- Ties the feet of two upright rack walls together and keeps them parallel; the side play of the frames between them depends on its length.
- Datum: the middle of the bar's axis, which lies 7.5 mm above the table.
- Wall faces: 264 mm apart. Each brings two M3 screws, 6 mm either side of the axis, entering 6 mm, and a 3 mm dowel on the axis standing out 5 mm.
- Above, the lowest frame passes 5.5 mm over the axis. Below is the table.
- Load: up to 70 N along the bar, when the loaded rack lies on its side.
- Washed in water and dried at 60 °C.
- Quantity: 2,000 a year.

Length is what matters here: 264 mm between square ends, the same on every bar. Flat 6063-T6 bar, 20 × 6 mm, needs only sawing, milling at the ends, rounding of its long edges to 1 mm, drilling and tapping, then anodising.

The 6 mm height leaves 2.5 mm under the lowest frame and 4.5 mm over the table. It also leaves 1.5 mm of metal above and below each M3 thread. The 20 mm width takes both screws and the dowel in one row, and spreads the end face so that the clamped joint resists racking. Strength doesn't decide the section: 70 N on 120 mm² is 0.6 MPa.

Threads are 7 mm deep in 9 mm drilled holes. The dowel hole is 3.05 mm wide and 6 mm deep, a slip fit, so the dowel sets the wall's height and the screws only clamp.

The model, in CadQuery:

```python
"""Bottom bar."""

import cadquery as cq

WIDTH = 288
WALL = 12
INSIDE = WIDTH / 2 - WALL
TAP_DRILL = {3: 2.5, 4: 3.3}
END_THREAD, END_DRILLED = {3: 7, 4: 10}, {3: 9, 4: 12.5}  # depths, by thread size
DOWEL_SLIP = 3.05
DOWEL_DEPTH = 6
BAR_W = 20
BAR_H = 6
BAR_R = 1
BAR_SCREWS = (-6, 6)  # either side of its dowel


def end_holes(part, size, screws, dowels):
    """Threads and dowel holes in both ends of a cross member."""
    for end in ("<X", ">X"):
        part = (
            part.faces(end)
            .workplane(origin=(0, 0, 0))
            .pushPoints([(y, 0) for y in screws])
            .hole(size, END_THREAD[size])
            .pushPoints([(y, 0) for y in screws])
            .hole(TAP_DRILL[size], END_DRILLED[size])
            .pushPoints([(y, 0) for y in dowels])
            .hole(DOWEL_SLIP, DOWEL_DEPTH)
        )
    return part


bar = cq.Workplane("XY").box(2 * INSIDE, BAR_W, BAR_H).edges("|X").fillet(BAR_R)
bar = end_holes(bar, 3, BAR_SCREWS, [0])

result = bar
```
